The floor of a robot's sprayer base carries its electrics and the housing with the full tank. Origin: the centre; y points to the rear.

- Housing: 377.6 x 385.6 outside, corners R35.8, walls 3 thick. They need support from below, with about 200 N in all.
- Feet below and posts above: at x, y = ±130, on M6 studs with 8.97 mm pilots that must locate the sprayer.
- Circuit board: M3 standoffs (4.2 holes) at x = ±80, y = -157 and -77.
- Heat sink: M4 from below at (±60, -57.5).
- Air duct: M4 from above at (±39, 20).
- Blower brackets: M4 from above at (-18, 130) and (62, 130), each with a 4 mm peg 10 further back.
- Hose, 16 mm, hanging freely at (96, 66). Cable grommet for a 30 mm hole at (105, -20).
- Damp air.
- Needed: 2,000 a year.

Everything lies in one plane, so a flat 2 mm sheet does it, laser cut from galvanised steel that bears damp air.

The sheet fits inside the housing's walls with 0.4 mm of play. Eight tabs, 40 mm wide, reach out under the walls, two on each side, so that the housing stands on steel and hangs on no screw.

Each foot takes a quarter of the 200 N from its two nearest tabs, up to 63 mm away. In a 40 mm strip, less the foot's 9 mm hole, that gives 25 x 63 / (31 x 2² / 6) = 76 MPa, which the sheet bears.

The four foot holes are reamed to 9 H7, for the pilots locate the whole sprayer. The M4 holes for duct and blower are 5.4 mm, for pressed-in nuts, so these units are screwed down from above. The hose passes a 26 mm hole with 5 mm to spare all round.

The part in OpenSCAD (millimetres):

```openscad
// Sprayer floor.

$fn = 96;

WALL = 3;
RIM_Z = 492;
SHEET = 2;
DOWN_AT = [116, 66];
BRACKET_SCREW = 15;
BRACKET_PEG = 25;
PEG_D = 4;
CLEAR_4 = 4.5;  // ISO 273 medium clearance hole
CLINCH_3 = 4.2;  // drilled holes for self-clinching standoffs (M3) and nuts
CLINCH_4 = 5.4;
SEAT_D = 9;
BOARD_MARGIN = 5;
BODY_W = 374;
BODY_D = 382;
BODY_R = 34;
BODY_DRAFT = 2;
BODY_SLOPE = tan(BODY_DRAFT);
SPRAYER_Z = 440;
// tabs of the steel floor on which the housing's walls stand
WALL_TAB = 40;
WALL_TAB_AT = 115;
WALL_PLAY = 0.4;
DOWEL_AT = 130;
LEAD_HOLE_AT = [105, -20];
LEAD_HOLE = 30;
CHIMNEY_Y = 100;
OVERFLOW_AT = [96, DOWN_AT[1]];
SPOUT_HOLE = 26;
BLOWER_X = 22;
BLOWER_T = 30;
BLOWER_LUG = 40;
FOG_BOARD = [170, 90];
FOG_AT = [0, -117];
SINK_Y = -71.5;
DUCT_EAR = [39, 20];

function corners(x, y, about = [0, 0]) =
    [for (j = [-1, 1], i = [1, -1]) about + [i * x, j * y]];

function board_holes(size, about = [0, 0]) =
    corners(size[0] / 2 - BOARD_MARGIN, size[1] / 2 - BOARD_MARGIN, about);

DOWELS = corners(DOWEL_AT, DOWEL_AT);
DUCT_SCREWS = [for (way = [1, -1]) [way * DUCT_EAR[0], DUCT_EAR[1]]];
WALL_TABS = concat(corners(BODY_W / 2, WALL_TAB_AT), corners(WALL_TAB_AT, BODY_D / 2));
BLOWER_BRACKETS = [for (x = [-BLOWER_LUG, BLOWER_LUG]) [BLOWER_X + x, CHIMNEY_Y + BLOWER_T / 2]];
SINK_SCREWS = [[-60, 14], [60, 14]];

// A rectangle with corners of radius r.
module oblong(w, h, r) {
    offset(r = r)
        square([w - 2 * r, h - 2 * r], center = true);
}

module holes(d, at) {
    for (p = at)
        translate(p)
            circle(d = d);
}

// The section of sprayer base and tank at height z.
module plan(z, inset = 0) {
    less = (z - RIM_Z) * BODY_SLOPE + inset;
    oblong(BODY_W - 2 * less, BODY_D - 2 * less, BODY_R - less);
}

module bracket_holes(places, d) {
    holes(d, [for (p = places) p + [0, BRACKET_SCREW]]);
    holes(PEG_D + 0.3, [for (p = places) p + [0, BRACKET_PEG]]);
}

module outline() {
    intersection() {
        union() {
            plan(SPRAYER_Z, WALL + WALL_PLAY);
            for (tab = WALL_TABS)
                translate(tab)
                    square(WALL_TAB, center = true);
        }
        plan(SPRAYER_Z, WALL_PLAY);
    }
}

linear_extrude(SHEET)
    difference() {
        outline();
        holes(SPOUT_HOLE, [OVERFLOW_AT]);
        holes(SEAT_D, DOWELS);
        holes(CLINCH_4, DUCT_SCREWS);
        holes(LEAD_HOLE, [LEAD_HOLE_AT]);
        holes(CLINCH_3, board_holes(FOG_BOARD, FOG_AT));
        holes(CLEAR_4, [for (p = SINK_SCREWS) p + [0, SINK_Y]]);
        bracket_holes(BLOWER_BRACKETS, CLINCH_4);
    }
```
